Skirts and knees must stay off the front of a treadle's drive wheel, 310 mm across and 14 mm wide, even when a knee presses with 150 N from the front or the side. Positions are from the wheel's axis and mid-plane. One M8 bolt holds the guard to the frame, 40 mm forward, 197 mm down and 15 mm inboard, on a seat that faces the user, tilted up 9°: a 12.7 mm flat between 30° flanks, running left to right. On top stands a belt lever on an M5 shoulder screw, 170 mm forward, 89 mm up and 7 mm outboard, leaning 18° forward. From that pivot, the lever needs a 1.5 mm spring hole 7 mm forward and 7.3 mm inboard, a rest stop 2.5 mm forward, and an end stop 14.5 mm inboard. The belt, passing 22 to 40 mm behind the pivot, mustn't stray further back. 20,000 a year.

Band, ribs, foot and lever seat become one grey-iron sand casting. Its four ribs lie in one plane, so the mould parts flat.

The band is 7 mm thick and follows the front of the wheel over 98°. The ribs and the arm to the lever's seat run on the knee side, at least 4 mm from the rim. Toward the foot the band thickens, since a knee at the top bends it most there.

The foot bears only on the seat's two flanks, with 0.6 mm left over the flat, so it can't rock or turn about its single bolt.

One lip beside the pivot makes both stops: its back face for rest, its side for the end of the swing. An open hook behind the belt keeps it near the lever and, being open, needs no core.

The gaps between the ribs still let a finger through to the wheel, and the band leaves the outer half of the rim's width open in front.

The model, in FreeCAD:

```python
"""Dress guard. The origin is on the wheel's axis; x runs to the back, y up and z outboard. z = 0 is the plane of the ribs, 15 mm inboard of the wheel's mid-plane."""

import FreeCAD as App
import Part
from FreeCAD import Vector
from math import atan2, cos, degrees, radians, sin, sqrt, tan

LEAN = 9
STOCK = 1.5  # on cast faces that are machined
CUTTER = 12.7  # the end mill that faces them
LEG_DRAFT = 2
FRAME_HOLE = 9
BAR_DRAFT = 7
WHEEL_V = 241
PAD_V = 40
PAD_Z = 8.5
VEE = 30
VEE_H = 3
GUARD_U, GUARD_R, GUARD_DROP, GUARD_T, GUARD_W, GUARD_ARC = 175, 171, 10, 7, 15, (158, 256)
HAUNCH, HAUNCH_BACK = [(169, 192), (161, 218), (159, 255)], 7  # radius and angle of the band's inside, which thickens toward the foot
FAN, FAN_RIBS, FAN_W, FAN_T = (-58, 52), (187, 211, 234, 252), 6, 3.5  # ribs in one plane, for a flat parting
HOOK_X, HOOK_RISE = 49, 3.5  # the belt guide is an open hook that needs no core
FUNNEL = [  # sections of the head, square to the shifter's axis; straight between them
    (-10, [(-12.5, 22), (-11.5, -12, 10), (11, -12, 11), (21, 22), (17, 28, 4), (-8, 28, 4)]),
    (-52.5, [(-7, 22), (-6, 6, 2.5), (0.5, 6, 2.5), (1.5, 22), (0.5, 26.5, 2), (-6, 26.5, 2)])]
STOP_X, STOP_H, STOP_BACK = (-12, -2.5), 12, 4  # the lip beside the shifter: the lever's lobe rests on its side, the grip meets its front
FOOT_W = 24
FOOT_T = 24
FOOT_ENDS = (-14, 29)
FOOT_GAP = 0.6
SHIFTER_AT, SHIFTER_U, SHIFTER_TILT, SHIFT = (-174.5, 102), 197, 18, 70
SHIFTER_H = 14
GRIP, GRIP_W = [(-5, 3), (-14, -6), (-16, -20)], 6.5
PIVOT_THREAD = (5, 8)
COIL_R = 7.3
SPRING_LEGS = (5, 7, 20)
SPRING_HOLE = (1.5, 6)  # in the guard
Z = Vector(0, 0, 1)


def polar(radius, angle):
    return Vector(radius * cos(radians(angle)), radius * sin(radians(angle)), 0)


def rounding(start, middle, end):
    """The short arc about middle, as three points."""
    outward = ((start + end) * 0.5 - middle).normalize()
    return start, middle + outward * start.distanceToPoint(middle), end


def shape(corners):
    """A flat outline through corners (x, y) or (x, y, radius), counterclockwise. Outlines are lists of lines (two points) and arcs (three points)."""
    points = [Vector(c[0], c[1], 0) for c in corners]
    knots = []
    for i, corner in enumerate(corners):
        point = points[i]
        if len(corner) == 2:
            knots.append((point,))
            continue
        back = (points[i - 1] - point).normalize()
        ahead = (points[(i + 1) % len(points)] - point).normalize()
        half = back.getAngle(ahead) / 2
        middle = point + (back + ahead).normalize() * (corner[2] / sin(half))
        reach = corner[2] / tan(half)
        knots.append(rounding(point + back * reach, middle, point + ahead * reach))
    outline = []
    for knot, following in zip(knots, knots[1:] + knots[:1]):
        if len(knot) == 3:
            outline.append(knot)
        outline.append((knot[-1], following[0]))
    return outline


def bar(start, end, width):
    """A flat bar with round ends."""
    start, end = Vector(*start), Vector(*end)
    along = (end - start).normalize() * (width / 2)
    aside = Vector(-along.y, along.x, 0)
    return [
        (start - aside, end - aside),
        (end - aside, end + along, end + aside),
        (end + aside, start + aside),
        (start + aside, start - along, start - aside)]


def moved(outline, place):
    return [tuple(place.multVec(point) for point in edge) for edge in outline]


def wire(outline):
    return Part.Wire([(Part.Arc(*edge) if len(edge) == 3 else Part.LineSegment(*edge)).toShape() for edge in outline])


def turn(arc):
    """1 for a counterclockwise arc, -1 for a clockwise one."""
    return 1 if (arc[1] - arc[0]).cross(arc[2] - arc[0]).z > 0 else -1


def inward(edge, point):
    """The direction into the metal, left of the edge."""
    if len(edge) == 3:
        return (Part.Circle(*edge).Center - point).normalize() * turn(edge)
    line = (edge[1] - edge[0]).normalize()
    return Vector(-line.y, line.x, 0)


def finished(solid, height, edge):
    """Rounds the edges of the top, and turns the solid down if height is negative."""
    if edge:
        solid = solid.makeFillet(edge, [e for e in solid.Edges if e.BoundBox.ZMin > abs(height) - 0.01])
    return solid if height > 0 else solid.mirror(Vector(0, 0, 0), Z)


def drawn(outline, height, angle, edge=0):
    """The outline raised from the parting (lowered, if height is negative), with draft and rounded edges."""
    inset, rise = abs(height) * tan(radians(angle)), Z * abs(height)
    corners = []
    for before, after in zip(outline[-1:] + outline[:-1], outline):
        a, b = inward(before, after[0]), inward(after, after[0])
        corners.append(after[0] + (a + b) * (inset / (1 + a.dot(b))) + rise)
    top, faces = [], []
    for side, start, end in zip(outline, corners, corners[1:] + corners[:1]):
        if len(side) == 2:
            top.append((start, end))
            faces.append(Part.Face(Part.makePolygon([side[0], side[1], end, start, side[0]])))
        else:
            top.append((start, side[1] + inward(side, side[1]) * inset + rise, end))
            middle = Part.Circle(*side).Center
            first, last = side[0] - middle, side[2] - middle
            sweep = degrees(atan2(last.y, last.x) - atan2(first.y, first.x)) * turn(side) % 360
            faces.append(Part.LineSegment(side[0], start).toShape().revolve(middle, Z * turn(side), sweep))
    skin = Part.makeCompound(faces + [Part.Face(wire(outline)), Part.Face(wire(top))])
    skin.sewShape()
    return finished(Part.makeSolid(skin.Shells[0]), height, edge)


def boss(centre, radius, height, angle, edge):
    """The same for a round outline."""
    cone = Part.makeCone(radius, radius - abs(height) * tan(radians(angle)), abs(height), centre)
    return finished(cone, height, edge)


def parted(outline, height, angle, edge=0):
    """The same to both sides of the parting."""
    upper = drawn(outline, height, angle, edge)
    return upper.fuse(upper.mirror(Vector(0, 0, 0), Z))


def blind_hole(d, length, drill, depth):
    """A tapped hole sunk from z = 0, with the drill's run beyond the thread."""
    profile = [(0, 0), (d / 2, 0), (d / 2, -length), (drill / 2, -length), (drill / 2, -depth), (0, -depth - 0.3 * drill), (0, 0)]
    return Part.Face(Part.makePolygon([Vector(x, 0, z) for x, z in profile])).revolve(Vector(0, 0, 0), Z, 360)


def location(x, y, z, angle=0):
    return App.Placement(Vector(x, y, z), App.Rotation(Z, angle))


LEVER = location(*SHIFTER_AT, SHIFTER_U - GUARD_U, SHIFTER_TILT) * App.Placement(Vector(0, 0, 0), App.Rotation(Vector(1, 0, 0), -90))
GUARD_TOP = location(*SHIFTER_AT, 0, SHIFTER_TILT) * location(0, -SHIFTER_H, 0)
FOOT = location(0, 0, 0, -LEAN) * location(-PAD_Z, PAD_V - WHEEL_V, 0)  # on the seat, at the bolt
GRIP_ARC = Part.Arc(*[location(0, 0, 0, -SHIFT).multVec(Vector(x, y, 0)) for x, y in GRIP]).toShape()
STOP_Y = GRIP_ARC.BoundBox.YMax + GRIP_W / 2
STOP_U = SHIFTER_U - GUARD_U - STOP_Y
VEE_ENDS = [Vector(0, CUTTER / 2, 0) + polar(length, 90 + VEE) for length in (2 * VEE_H + 1.5, -3)]
GUARD_FACES = [  # milled, with the metal to the right of each line, down to a depth
    (GUARD_TOP, (-25, 0), (5, 0), STOP_U), (GUARD_TOP, (STOP_X[1], 20), (STOP_X[1], CUTTER / 2), -7), (GUARD_TOP, (STOP_X[1] + CUTTER / 2, 0), (20, 0), -7),
    *[(FOOT, start, end, -FOOT_W / 2 - 0.2) for start, end in (
        [(p.x, p.y) for p in VEE_ENDS], [(p.x, -p.y) for p in VEE_ENDS[::-1]], ((-FOOT_GAP, 10), (-FOOT_GAP, -10)),
        ((2, FOOT_ENDS[0]), (-FOOT_T - 3, FOOT_ENDS[0])), ((-FOOT_T, -20), (-FOOT_T, 7.5)))]]
SPRING_AT = (-SPRING_LEGS[1], COIL_R)


def haunch_corner(centre, angle, side, curve, radius):
    """The rounding from the haunch's radial end to a curve; radius is negative where the metal is outside the curve."""
    along, aside = polar(1, angle), polar(abs(radius), angle + side)
    start = centre + aside - curve.Center
    across = start.dot(along)
    reach = sqrt(across ** 2 - start.dot(start) + (curve.Radius - radius) ** 2) - across
    from_centre = start + along * reach
    middle = curve.Center + from_centre
    return rounding(middle - aside, middle, curve.Center + from_centre.normalize() * curve.Radius)


def guard_casting():
    centre, parting = Vector(0, -GUARD_DROP, 0), SHIFTER_U - GUARD_U
    first, last = GUARD_ARC
    outer, inner = [[centre + polar(r, a) for a in (first, (first + last) / 2, last)] for r in (GUARD_R + GUARD_T / 2, GUARD_R - GUARD_T / 2)]
    band = [
        (outer[0], outer[1], outer[2]),
        (outer[2], centre + polar(GUARD_R, last) + polar(GUARD_T / 2, last + 90), inner[2]),
        (inner[2], inner[1], inner[0]),
        (inner[0], centre + polar(GUARD_R, first) + polar(GUARD_T / 2, first - 90), outer[0])]
    inside, outside = [centre + polar(r, a) for r, a in HAUNCH], [centre + polar(GUARD_R + 2.5, a) for _, a in HAUNCH]
    (outer_first, inner_first), (outer_last, inner_last) = [
        [haunch_corner(centre, angle, side, Part.Circle(*curve), radius) for curve, radius in ((outside, 2), (inside, -2))]
        for angle, side in ((HAUNCH[0][1], 90), (HAUNCH[2][1], -90))]
    haunch = [
        outer_first,
        (outer_first[2], outside[1], outer_last[2]),
        outer_last[::-1],
        (outer_last[0], inner_last[0]),
        inner_last,
        (inner_last[2], inside[1], inner_first[2]),
        inner_first[::-1],
        (inner_first[0], outer_first[0])]
    arm = shape([(-166, 53), (-125, 39, 40), (FAN[0], FAN[1] - 6), (FAN[0], FAN[1] + 6), (-112, 60, 30), (-144.5, 90.5, 5), (-170, 83)])
    hook = moved(bar((24, -6), (HOOK_X - 1, HOOK_RISE), 6), GUARD_TOP)
    stop = moved(shape([(STOP_X[0], -5), (STOP_X[1] + STOCK, -5), (STOP_X[1] + STOCK, STOP_H, 2), (STOP_X[0], STOP_H, 2)]), GUARD_TOP)
    back, front, bottom, top = STOCK + 0.7 - FOOT_GAP, -FOOT_T - STOCK - 0.7, FOOT_ENDS[0] - STOCK - 0.7, FOOT_ENDS[1]
    foot = moved(shape([
        (back, -10, 2), (back, top, 4), (front - 8, top + 3, 4), (front - 8, 18, 4), (front, 15, 3), (front, bottom, 2), (-2.5, bottom, 2)]), FOOT)
    finger = GUARD_TOP.multVec(Vector(HOOK_X, HOOK_RISE, 0))
    fan_hub = Vector(*FAN, 0)
    funnel = Part.makeLoft([wire(moved(shape(corners), LEVER * location(0, 0, z))) for z, corners in FUNNEL], True, True)
    funnel = funnel.common(parted(moved(shape([(-40, -60), (40, -60), (40, STOCK + 1), (-40, STOCK + 1)]), GUARD_TOP), 2 * parting, LEG_DRAFT))
    guard = drawn(band, GUARD_W, 3, 2.2).fuse(drawn(band, -FAN_T - 1, 3, 2.2))
    pieces = [
        drawn(haunch, GUARD_W - 2.5, 3, 1).fuse(drawn(haunch, -HAUNCH_BACK, 3, 1)),
        funnel,
        drawn(stop, STOP_U + STOCK, LEG_DRAFT, 1).fuse(drawn(stop, -STOP_BACK, LEG_DRAFT, 1.5)),
        parted(arm, FAN_T + 0.5, BAR_DRAFT, 1.5)]
    for angle in FAN_RIBS:
        pieces.append(parted(bar(fan_hub, centre + polar(GUARD_R - 0.3, angle), FAN_W), FAN_T, BAR_DRAFT, 2.2))
    pieces += [
        boss(fan_hub, 9, FAN_T + 1, BAR_DRAFT, 2).fuse(boss(fan_hub, 9, -FOOT_W / 2 - 1.5, BAR_DRAFT, 2)),
        parted(foot, FOOT_W / 2, 3, 1),
        parted(hook, FAN_T, BAR_DRAFT, 1.5),
        boss(finger, 3.3, parting, LEG_DRAFT, 2).fuse(boss(finger, 3.3, -FAN_T - 0.5, LEG_DRAFT, 2))]
    for piece in pieces:
        guard = guard.fuse(piece)
    return guard


guard = guard_casting()
for place, start, end, depth in GUARD_FACES:
    start, end = Vector(*start), Vector(*end)
    line = (end - start).normalize()
    aside = Vector(-line.y, line.x, 0) * (CUTTER / 2)
    path = moved(bar(start + aside, end + aside, CUTTER), place)
    milled = Part.Face(wire(path)).extrude(Z * (4 * GUARD_W))
    milled.translate(Z * depth)
    guard = guard.cut(milled)

frame_hole = Part.makeCylinder(FRAME_HOLE / 2, FOOT_T, Vector(0, 0, 0), Vector(-1, 0, 0))
frame_hole.Placement = FOOT
guard = guard.cut(frame_hole)

seat = LEVER * location(0, 0, -SHIFTER_H)
pivot_hole = blind_hole(PIVOT_THREAD[0], PIVOT_THREAD[1] + 1.5, 4.2, PIVOT_THREAD[1] + 4)  # M5
spring_hole = Part.makeCylinder(SPRING_HOLE[0] / 2, SPRING_HOLE[1], Vector(*SPRING_AT, 0), Vector(0, 0, -1))
for hole in (pivot_hole, spring_hole):
    hole.Placement = seat
    guard = guard.cut(hole)

result = guard.removeSplitter()
Part.show(result)
```
